Two idler gears sit side by side in a robot's wrist and turn at different speeds. They need a common fixed axle.

Measure from the housing's spot face toward the cover. The housing has a 14 mm hole, 22 deep. A 2 mm spacer ring lies on the spot face. The first gear occupies 2 to 18 and the second 21 to 37, followed by a 1.5 mm spacer ring. The cover's face is at 39, with a 12 mm hole 18 deep. Each gear already has two ball bearings of 15 mm bore pressed into it, which must go on by hand so that their clearance survives.

At the drives' peak the first gear pushes sideways with 1.8 kN and the second with 1.4 kN. Everything runs in grease. The cover goes on last, over the axle's free end. We need 1,000 a year.

The pin is pressed into the housing, and the cover catches its free end only after 0.02 mm of play. Without the cover's help the gears' pushes would bend it at the spot face with 1.8 x 10 + 1.4 x 29 = 59 N m, which on 14 mm is some 220 MPa. 42CrMo4 bar that is bought quenched and tempered yields at about 750 MPa and carries that, so the pin is simply turned.

An 18 mm collar, 3 wide, stands between the gears and keeps them apart by touching only the bearings' inner rings. On each side the seat is 14.98, so the rings slide on. Retaining compound then fixes them, since a second press fit would take up the bearings' clearance.

The housing end is 14.04 and is pressed 15 mm in, until the first gear's stack stands on the spot face. The seat stops 0.5 mm short of that face, so the stack lands first and not the pin's shoulder.

The cover end is 11.96, an easy fit in its hole, and enters 11 mm. Half a millimetre also stays free at the cover. The pin is 65 long.

CAD program (FreeCAD, mm):

```python
"""Idler pin. z = 0 is the wrist's centre: the housing's spot face is at z = -133 and the cover's face at z = -172,
so the brief's distances run toward -z."""

import FreeCAD as App
import Part
from FreeCAD import Vector

PLAY = 0.04  # comes off the cover end, and goes onto the housing end for its press fit
FLOAT = 0.02  # in the seat of a bearing ring that slides into place
WRIST_CHEEK_Z = (-90, -172)
J5_TRAIN_Z = -151
J6_TRAIN_Z = -154
TRAIN_WIDE = 16
IDLER_RING, IDLER_GAP = 2, 0.5  # between each stack of idlers and its spot face; between it and its cover
WRIST_IDLER_FACE = J5_TRAIN_Z + TRAIN_WIDE + IDLER_RING
IDLER_PIN = (14, 12)
BEARINGS = {"6902": (15, 28, 7)}


def stepped(start, steps, edge=0.5):
    """A shaft of (diameter, up to z) steps, with both ends chamfered."""
    profile, z = [], start
    for d, end in steps:
        profile += [(d / 2, z), (d / 2, end)]
        z = end
    r0, r1 = profile[0][0], profile[-1][0]
    profile = [(0, start), (r0 - edge, start), (r0, start + edge), *profile[1:-1], (r1, z - edge), (r1 - edge, z), (0, z)]
    points = [Vector(r, 0, height) for r, height in profile]
    face = Part.Face(Part.makePolygon(points + points[:1]))
    return face.revolve(Vector(0, 0, 0), Vector(0, 0, 1), 360)


cover = WRIST_CHEEK_Z[1]
collar_from = J6_TRAIN_Z
collar_to = J5_TRAIN_Z
floor = WRIST_IDLER_FACE

(foot, tip), seat = IDLER_PIN, BEARINGS["6902"][0] - FLOAT
pin = stepped(cover - 11, [(tip - PLAY, cover + IDLER_GAP), (seat, collar_from), (18, collar_to), (seat, floor - IDLER_GAP), (foot + PLAY, floor + 15)])

result = pin
Part.show(result)
```
